Design the reinforcement between a cord's eye and the skin of a helium airship. The skin is elastic, weldable fabric, 0.25 mm thick, on a cross curve of about 850 mm radius. The eye has a flat round base, 28 mm across, bonded to the middle of your piece. Four of these back up the gondola, which weighs about 28 N with its load; if its other fixings let go, one cord may carry half of that, in any direction. A fifth sits on top of the hull, to hang the ship by, which weighs 73 N when its helium is gone. The nearest seam tape's edge is 68 mm from the eye's centre. It is welded on while the skin lies flat on the bench. We build 30 ships a year, so 150 pieces.

A 14 N pull straight on the skin would act round the eye's base, π × 28 = 88 mm, at 0.16 N/mm. The piece has to spread that before it reaches the single skin.

I use the skin's own fabric, doubled to 0.5 mm, since it welds to the hull and bends with it. A disc 100 mm across has a rim of 314 mm, which brings the load down to 0.045 N/mm. Its edge stays 18 mm clear of the seam tape.

The fifth patch has the most to carry. The ship's 73 N make 0.83 N/mm round the eye and 0.23 N/mm round the rim. If the skin rises at only 30 degrees there, it is stretched with twice that, 0.47 N/mm, or 1.9 N/mm² in 0.25 mm. Soft weldable films break at 10 N/mm² or more, so the same disc serves on top.

The cord may pull in any direction, so the piece is round: it has no corner where peeling could start, and it can't be welded on the wrong way round.

It is cut flat and has no holes, so the skin under the eye stays whole and gas-tight.

CAD program (FreeCAD, mm):

```python
"""Cord patch."""

import FreeCAD as App
import Part
from FreeCAD import Vector

PATCH_T = 0.5
BELLY_HOOP = 850
CORD_PATCH_D = 100


def hoop(radius, length, lift=0):
    """The hull's cross curve under a small piece that lies at the origin: a round bar along x."""
    bar = Part.makeCylinder(radius + lift, 2 * length)
    # Turned about y, the bar's seam runs along its underside, clear of the patch
    bar.Placement = App.Placement(
        Vector(-length, 0, -radius), App.Rotation(Vector(0, 1, 0), 90)
    )
    return bar


diameter = CORD_PATCH_D
radius = BELLY_HOOP

disc = Part.makeCylinder(diameter / 2, diameter, Vector(0, 0, -diameter / 2))
disc = disc.common(hoop(radius, diameter, lift=PATCH_T))
disc = disc.cut(hoop(radius, diameter))

result = disc
Part.show(result)
```
